- Holds a carton gripper 59 mm away from a robot's tool flange. It stays on the robot when the gripper is taken off.
- Robot side: flange to ISO 9409-1-50-4-M6, 63 mm across, with a 31.5 mm recess 6 mm deep, four M6 threads 9 mm deep on a 50 mm circle, and a 6 mm pin with an 8 × 2 mm collar at (25, 0), on the same side as the gripper's pin.
- Gripper side: a 10 mm plate with a 31.5 mm bore, four M6 clearance holes at (±16, ±51) and a socket for a 6 mm pin at (53, 0). Its screws come from the gripper's side.
- Load: 20 kg with its centre 124 mm from the robot's flange, in any attitude.
- Every gram counts against the payload.
- Indoors; 1,000 a year.

Weight comes off the payload, so I turn it from 6061-T6. With the tool level, the load bends it by 20 × 9.81 × 0.124 = 24 N m. A 63 mm neck with a 22 mm bore sees about 1 MPa, so the interfaces set the sizes.

The neck matches the robot's flange. At the other end a 12 mm thick flange widens to 122 mm, which leaves 4.5 mm of metal outside the gripper's M6 threads. Those threads lie outside the neck, so they can run right through.

A 31.46 mm spigot, 4 mm long, centres each end. Four long holes take M6 × 60 screws from the gripper's side. Their heads sink 6.5 mm, below the face, so the gripper plate lies flat, and 7.5 mm of thread enters the robot's flange.

At the robot's end a reamed hole with a recess takes the pin and its collar. At the gripper's end a reamed hole holds the second pin.

CAD program (CadQuery, mm):

```python
"""Gripper spacer."""

import math
import cadquery as cq

LEAD_IN = 0.5
PILOT_PLAY = 0.04
CAP_HEAD = {3: (5.5, 2.5), 4: (7, 3), 5: (8.5, 4), 6: (10, 5), 8: (13, 6), 10: (16, 8), 12: (18, 10), 16: (24, 14)}  # ISO 4762: head, key
CLEARANCE = {3: 3.4, 4: 4.5, 5: 5.5, 6: 6.6, 8: 9, 10: 11, 12: 13.5, 16: 17.5}
DOWEL = (6, 16)
COLLAR_RECESS = (9, 2.3)

TOOL_FLANGE, TOOL_PILOT, TOOL_DOWEL = 63, 31.5, (25, 0)
SPACER_LENGTH = 59
SPACER_FLANGE, SPACER_FLANGE_T = 122, 12
SPACER_SPOTS, SPACER_DOWEL = [(16, -51), (16, 51), (-16, 51), (-16, -51)], (53, 0)  # the gripper's screws lie beside its body


def spun(profile):
    """A solid of revolution about z through (radius, z)."""
    return cq.Workplane("XZ").polyline(profile).close().revolve(360, (0, 0), (0, 1))


def reamed(d, depth, sink=0, sink_depth=0):
    mouth = [(sink / 2, 1), (sink / 2, -sink_depth), (d / 2, -sink_depth)] if sink else [(d / 2, 1)]
    tip = -depth - d / 2 * math.tan(math.radians(20))
    return spun([(0, 1), *mouth, (d / 2, -depth), (0, tip)])


SPACER_NECK = SPACER_LENGTH - SPACER_FLANGE_T
pilot, neck, flange, bore = (TOOL_PILOT - PILOT_PLAY) / 2, TOOL_FLANGE / 2, SPACER_FLANGE / 2, 22 / 2
low, high = -4, SPACER_LENGTH + 4

spacer = spun([
    (pilot - LEAD_IN, low), (pilot, low + LEAD_IN), (pilot, 0),
    (neck - LEAD_IN, 0), (neck, LEAD_IN), (neck, SPACER_NECK),
    (flange - LEAD_IN, SPACER_NECK), (flange, SPACER_NECK + LEAD_IN),
    (flange, SPACER_LENGTH - LEAD_IN), (flange - LEAD_IN, SPACER_LENGTH),
    (pilot, SPACER_LENGTH), (pilot, high - LEAD_IN), (pilot - LEAD_IN, high),
    (bore + LEAD_IN, high), (bore, high - LEAD_IN), (bore, low + LEAD_IN), (bore + LEAD_IN, low),
])

# For the head and collar of a diamond pin.
pin_socket = reamed(DOWEL[0], DOWEL[1] / 2 + 3, *COLLAR_RECESS).rotate((0, 0, 0), (1, 0, 0), 180)
spacer = spacer.cut(pin_socket.translate((*TOOL_DOWEL, 0)))
spacer = spacer.cut(reamed(6, 9).translate((*SPACER_DOWEL, SPACER_LENGTH)))

top = cq.Workplane("XY", origin=(0, 0, SPACER_LENGTH))
spacer = (
    spacer.copyWorkplane(top)
    .polarArray(50 / 2, 45, 360, 4)
    .cboreHole(CLEARANCE[6], CAP_HEAD[6][0] + 1.5, 6.5)
    .copyWorkplane(top)
    .pushPoints(SPACER_SPOTS)
    .hole(6, SPACER_FLANGE_T + 2)
)

result = spacer
```
